Please design the middle hull of an 18 kg towed survey trimaran. Datum: the instrument's axis at keel level, x forward, y to port, z up.

A metal frame sits on the deck at z = 150 mm, on four 1/4-20 screws at x ±127, y ±106. An instrument 203 mm across comes up from below on the axis. A bought deck plate at x = -301 needs a 215 mm hole, a flat seat 253 mm across and eight M4 holes on a 119 mm radius, with 140 mm of height inside for a battery. Deck fittings need holes of 12.5 mm at (-175, 101) and (-152, -100), and of 16.5 mm at (-185, -105).

The hull should float about 10 kg at 70 mm draught. Fins swing 258 mm off the centreline. Length: 1,350 mm at most. Expect gravel, sun and 4 m/s. We need 300 a year, cheaply. Our moulds pull straight and hold no inserts.

A closed, hollow hull that must survive gravel, at 300 a year, suits rotational moulding in UV-stabilised polyethylene, with a 3.2 mm wall. It is 1,210 mm long and 286 mm wide. I estimate 10 to 11 litres under water at 67 mm draught, with the well taken off.

The well goes right through. It narrows from 109 mm radius at the top to 105 mm at the bottom, so its core draws out, and the instrument keeps 3.5 mm all round. Its lips are rounded by 6 mm.

As the mould can't hold inserts, it forms four blind pockets, 9.6 mm across and 18 mm deep, for knurled inserts melted in later. Being blind, they can't leak.

The deck steps up to 164 mm aft, with a 166 mm plinth for the deck plate, which leaves about 160 mm inside. The keel rises toward the bow to ride over chop, and the foredeck is crowned to shed water. Three shallow creases cross it. The hatch is routed, and the small holes are drilled in a jig.

The model, in FreeCAD:

```python
"""Centre hull."""

import math
import FreeCAD as App
import Part
from FreeCAD import Vector

WALL = 3.2
EDGE = 9  # reach of the rounding along a hull's edges
END_R = 7  # round the transom and the tip of the bow
DRAFT = 1.5
DECK = 150  # the metal frame sits on the deck at this height
STERN = -472
BOW = 738
HULL_LINES = [(STERN, 129, 0.81, 0), (-350, 138, 0.83, 0), (-200, 143, 0.85, 0), (0, 141, 0.88, 0), (125, 135, 0.76, 0), (240, 125, 0.52, 5),
              (355, 113, 0.38, 16), (450, 101, 0.30, 30), (550, 82, 0.26, 52), (650, 54, 0.26, 78), (700, 33, 0.32, 92), (BOW, 0, 0.5, 104)]
HULL_KNUCKLE = (110, 0.012)  # height at x = 0, rise forward
AFT_DECK, AFT_STEP = 164, (-238, -214)
CROWN_R, CROWN_FROM, FOREDECK_FALL = 560, (135, 205), 0.018
CREASES, CREASE_DEPTH, CREASE_R = (275, 360, 448), 2.5, 9
WELL_TOP_R, WELL_BOTTOM_R, WELL_LIP = 109, 105, 6  # passes a 203 mm instrument
LID_X, PLINTH_R, PLINTH = -301, 130, 166
TONGUE_X, TONGUE_W, TONGUE = -150, 96, 160
HATCH_D = 215
SCREW_X = 127
HULL_SCREW_Y = 106
POCKET_D = 9.6
POCKET_L = 18
SWITCH_AT = (-175, 101)
SWITCH_D = 12
GLAND_AT = (-185, -105)
GLAND_D = 16
AERIAL_AT = (-152, -100)
AERIAL_D = 12
RING_SCREW_R = 119
RING_SCREWS = 8
RING_SCREW_AT = [(RING_SCREW_R * math.cos(a), RING_SCREW_R * math.sin(a)) for a in (2 * math.pi * (k + 0.5) / RING_SCREWS for k in range(RING_SCREWS))]


def faired(rows, x):
    """The values at x on smooth curves that pass through the rows and never overshoot them."""
    k = min(max(sum(r[0] <= x for r in rows) - 1, 0), len(rows) - 2)
    run = rows[k + 1][0] - rows[k][0]
    t, values = (x - rows[k][0]) / run, []
    for i in range(1, len(rows[0])):
        rates = [(b[i] - a[i]) / (b[0] - a[0]) for a, b in zip(rows, rows[1:])]
        slopes = [rates[0], *(2 * p * q / (p + q) if p * q > 0 else 0 for p, q in zip(rates, rates[1:])), rates[-1]]
        values.append((1 - t) ** 2 * ((1 + 2 * t) * rows[k][i] + t * run * slopes[k]) + t * t * ((3 - 2 * t) * rows[k + 1][i] + (t - 1) * run * slopes[k + 1]))
    return values


def ramp(x, span):
    """Rises smoothly from 0 to 1 over the span."""
    t = min(max((x - span[0]) / (span[1] - span[0]), 0), 1)
    return t * t * (3 - 2 * t)


def closing(distance):
    """How far the rounding of an end has drawn in at that distance from it."""
    return END_R - math.sqrt(END_R ** 2 - max(END_R - distance, 0) ** 2)


def lines_at(lines, x):
    """Half-breadth, chine and keel. Fairing the square of the breadth gives the bow its round tip."""
    square, share, keel = faired([(r[0], r[1] ** 2, *r[2:]) for r in lines], x)
    half = math.sqrt(square)
    return half - closing(x - STERN), half * share - closing(x - STERN), keel + closing(x - STERN) + closing(lines[-1][0] - x)


def hull_corners(x):
    """Port corners of the centre hull's section, from the chine up: y, z, and the reach of the rounding before and after."""
    half, chine, keel = lines_at(HULL_LINES, x)
    knuckle = HULL_KNUCKLE[0] + HULL_KNUCKLE[1] * x
    fore, step = ramp(x, CROWN_FROM), ramp(x, AFT_STEP)
    deck = AFT_DECK + (DECK - AFT_DECK) * step - FOREDECK_FALL * fore * (x - CROWN_FROM[0]) - closing(x - STERN) - closing(BOW - x)
    crown = fore * half ** 2 / (2 * CROWN_R)
    edge = half * (1 - math.tan(math.radians(DRAFT)) * (deck - knuckle) / HULL_LINES[0][1])
    reach = EDGE - closing(x - STERN)
    return [(chine, keel, reach, reach), (half, knuckle, 3, 3), (edge, deck - crown, reach, reach), (0, deck + crown / 4, half, half)]


def section_points(corners, x):
    """Round a section: the start, middle and end of each rounding, and the middle of the straight that follows."""
    port = corners(x)
    ring = port + [(-y, z, after, before) for y, z, before, after in port[::-1] if y]
    spots, bends = [Vector(x, y, z) for y, z, *_ in ring], []
    for k, spot in enumerate(spots):
        legs = spots[k - 1] - spot, spots[(k + 1) % len(spots)] - spot
        a, b = (spot + leg * (0.4 * math.tanh(reach / (0.4 * leg.Length))) for leg, reach in zip(legs, ring[k][2:]))
        bends.append((a, (a + b + spot * 2) * 0.25, b))
    return [p for bend, following in zip(bends, bends[1:] + bends[:1]) for p in (*bend, (bend[2] + following[0]) * 0.5)]


def spline(points):
    """A smooth edge through three points."""
    curve = Part.BSplineCurve()
    curve.interpolate(Points=points, Parameters=[0.0, 1.0, 2.0])
    return curve.toShape()


def section(corners, x, wall, is_end):
    """The section at x as a wire, or that of the room inside a wall of even thickness."""
    points = section_points(corners, x)
    if wall:
        ahead, ring = section_points(corners, x + 0.002), points + points[:1]
        ways = [ring[j + (j % 4 > 0)] - points[j - (j % 4 != 2)] for j in range(len(points))]
        points = [p - way.cross(q - p).normalize() * wall for p, q, way in zip(points, ahead, ways)]
        if is_end:
            points = [Vector(x + math.copysign(wall, -x), p.y, p.z) for p in points]
    ring = points + points[:1]
    return Part.Wire([spline(ring[j:j + 3]) for j in range(0, len(points), 2)])


def merged(shape):
    """The shape with faces that continue each other joined into one."""
    unify = Part.ShapeUpgrade.UnifySameDomain(shape, True, True, True)
    unify.build()
    return unify.shape()


def skin(corners, bow, breaks, wall):
    """A hull lofted in lengths that meet at the breaks, with its ends rounded and closed."""
    rounding = [END_R * (1 - math.cos(math.radians(a))) for a in range(20, 91, 10)]
    marks = [STERN + END_R, *breaks, bow - 60]
    lengths = [[STERN + d for d in rounding], *([a + (b - a) * k / 8 for k in range(9)] for a, b in zip(marks, marks[1:])),
               [bow - (math.sqrt(60) + (math.sqrt(END_R) - math.sqrt(60)) * k / 8) ** 2 for k in range(9)], [bow - d for d in rounding[::-1]]]
    ends = lengths[0][0], lengths[-1][-1]
    faces = []
    for stations in lengths:
        wires = [section(corners, x, wall, x in ends) for x in stations]
        faces += Part.makeLoft(wires, False, False, False, 8).Faces + [Part.Face(w) for w, x in zip(wires, stations) if x in ends]
    shell = Part.Compound(faces)
    shell.sewShape()
    return merged(Part.makeSolid(shell.Shells[0]))


def blind_pocket(d, wall):
    """The pin that moulds a blind pocket, or the pin with its coat of plastic; it hangs from z = 0."""
    bottom = -POCKET_L - wall
    pocket = Part.makeCylinder(d / 2 + wall, POCKET_L + wall + 1, Vector(0, 0, bottom))
    if wall:
        pocket = pocket.makeFillet(wall, [e for e in pocket.Edges if e.BoundBox.ZMax < bottom + 0.1])
    return pocket


def rounded_rectangle(x, z, length, width, r):
    """A level rectangle with round corners, centred on (x, 0, z)."""
    a, b, s = length / 2, width / 2, r * (1 - math.sqrt(0.5))

    def at(u, v):
        return Vector(x + u, v, z)

    return Part.Wire([
        Part.LineSegment(at(r - a, -b), at(a - r, -b)).toShape(),
        Part.Arc(at(a - r, -b), at(a - s, s - b), at(a, r - b)).toShape(),
        Part.LineSegment(at(a, r - b), at(a, b - r)).toShape(),
        Part.Arc(at(a, b - r), at(a - s, b - s), at(a - r, b)).toShape(),
        Part.LineSegment(at(a - r, b), at(r - a, b)).toShape(),
        Part.Arc(at(r - a, b), at(s - a, b - s), at(-a, b - r)).toShape(),
        Part.LineSegment(at(-a, b - r), at(-a, r - b)).toShape(),
        Part.Arc(at(-a, r - b), at(s - a, s - b), at(r - a, -b)).toShape(),
    ])


def well_form(wall):
    """The well, with rounded lips."""
    sunk, r = WELL_LIP - 0.3, WELL_LIP - wall
    top_x, bottom_x = WELL_TOP_R + WELL_LIP, WELL_BOTTOM_R + WELL_LIP
    d = r * math.sqrt(0.5)
    upper = [Vector(top_x - r, 0, DECK - sunk), Vector(top_x - d, 0, DECK - sunk + d), Vector(top_x, 0, DECK - sunk + r)]
    lower = [Vector(bottom_x, 0, sunk - r), Vector(bottom_x - d, 0, sunk - d), Vector(bottom_x - r, 0, sunk)]
    axis_top, axis_bottom = Vector(0, 0, DECK + 1), Vector(0, 0, -1)
    profile = Part.Wire([
        Part.LineSegment(lower[2], upper[0]).toShape(),
        Part.Arc(*upper).toShape(),
        Part.LineSegment(upper[2], axis_top).toShape(),
        Part.LineSegment(axis_top, axis_bottom).toShape(),
        Part.LineSegment(axis_bottom, lower[0]).toShape(),
        Part.Arc(*lower).toShape(),
    ])
    well = Part.Face(profile).revolve(Vector(0, 0, 0), Vector(0, 0, 1), 360)
    return Part.makeSolid(well.Shells[0])


def hull_form(wall):
    """The centre hull as its mould gives it, or with a wall the room inside it."""
    lean = math.tan(math.radians(22))
    pocket = blind_pocket(POCKET_D, wall)

    top_r = PLINTH_R - 0.7 * wall
    plinth = Part.makeCone(top_r + 22 * lean, top_r, 22, Vector(LID_X, 0, PLINTH - wall - 22))
    if not wall:
        plinth = plinth.makeFillet(4, [e for e in plinth.Edges if e.BoundBox.ZMin > PLINTH - 0.1])

    length, width, corner = 70 - 1.4 * wall, TONGUE_W - 1.4 * wall, 10 - 0.7 * wall
    flare = 14 * lean
    tongue = Part.makeLoft([
        rounded_rectangle(TONGUE_X - 35, TONGUE - wall - 14, length + 2 * flare, width + 2 * flare, corner + flare),
        rounded_rectangle(TONGUE_X - 35, TONGUE - wall, length, width, corner),
    ], True, True)
    if not wall:
        tongue = tongue.makeFillet(4, [e for e in tongue.Edges if e.BoundBox.ZMin > TONGUE - 0.1])

    form = skin(hull_corners, BOW, (*AFT_STEP, *CROWN_FROM, 500), wall)
    form = form.fuse(plinth.fuse(tongue))
    form = form.cut(well_form(wall))
    for x in CREASES:  # they fade out toward the edges of the crowned foredeck
        depth = DECK - FOREDECK_FALL * (x - CROWN_FROM[0]) - CREASE_DEPTH + CREASE_R
        form = form.cut(Part.makeTorus(2 * CROWN_R, CREASE_R + wall, Vector(x, 0, depth - 2 * CROWN_R), Vector(-1, 0, 0)))
    for x in (-SCREW_X, SCREW_X):
        for y in (-HULL_SCREW_Y, HULL_SCREW_Y):
            form = form.cut(pocket.translated(Vector(x, y, DECK)))
    return merged(form)


outside, inside = hull_form(0), hull_form(WALL)
hull = outside.cut(inside)
for x, y in RING_SCREW_AT:
    hull = hull.cut(Part.makeCylinder(4.5 / 2, 12, Vector(LID_X + x, y, PLINTH - 6)))
hull = hull.cut(Part.makeCylinder(HATCH_D / 2, 12, Vector(LID_X, 0, PLINTH - 6)))
for at, d in ((SWITCH_AT, SWITCH_D), (GLAND_AT, GLAND_D), (AERIAL_AT, AERIAL_D)):
    hull = hull.cut(Part.makeCylinder(d / 2 + 0.25, 12, Vector(*at, DECK - 6)))

result = merged(hull)
Part.show(result)
```
